Hold a rubber-metal bush at the end of a reducer's torque arm. The arm is a 12 mm steel plate with a 92 mm hole, and one of its faces, the datum, must stay flush because the reducer lies against it. The bush's outer shell is 75 mm in diameter and 64 long, starting at the datum; its inner sleeve, 50 mm across, stands out 3 mm at each end and moves a little as the rubber gives. A fixed pin with a 56 mm shoulder meets the sleeve at the far end, and the plate that carries the pin begins 81 mm from the datum. The bush passes 8.9 kN sideways when the brake closes. We need 200 a year.

The bush is far longer than the arm is thick: pressed into the 12 mm plate alone, most of its shell would hang free. A boss turned from S355 tube carries all 64 mm, at 8,900/(75 x 64) = 1.9 MPa.

A 91.5 spigot, 12 long, fills the plate's hole and ends flush. Behind it the body steps out to 100, so the shoulder sets the depth for welding. The walls are 8.25 mm in the spigot and 12.5 behind.

At the far end a 4 mm lip stops the bush as it is pressed in, so its depth needs no measuring. The lip's 67 opening leaves 5.5 all round the pin's shoulder, so the rubber can give without steel touching steel. The whole boss is 68 long, 13 short of the pin's plate.

The bore is turned with stock and finished to H7 once the boss is welded in, because the weld draws it out of round.

CAD program (CadQuery, mm):

```python
"""Arm boss."""

import cadquery as cq

SLIP = 0.5  # between a laser-cut opening and what is welded into it
ARM_T = 12
ARM_BUSH_D = 75
ARM_BUSH_OUTER_L = 64
ARM_BOSS_D, ARM_BOSS_SPIGOT, ARM_BOSS_LIP = 100, 92, 4

bore, lip, spigot, r, far = ARM_BUSH_D / 2, ARM_BUSH_D / 2 - 4, (ARM_BOSS_SPIGOT - SLIP) / 2, ARM_BOSS_D / 2, -ARM_BUSH_OUTER_L - ARM_BOSS_LIP

boss = (
    cq.Workplane("XZ")
    .polyline([
        (lip, far + 0.5), (lip + 0.5, far),
        (r - 1, far), (r, far + 1),
        (r, -ARM_T), (spigot, -ARM_T),
        (spigot, -1), (spigot - 1, 0),
        (bore + 1, 0), (bore, -1),  # H7
        (bore, -ARM_BUSH_OUTER_L), (lip, -ARM_BUSH_OUTER_L),
    ])
    .close()
    .revolve(360, (0, 0, 0), (0, 1, 0))
)

result = boss
```
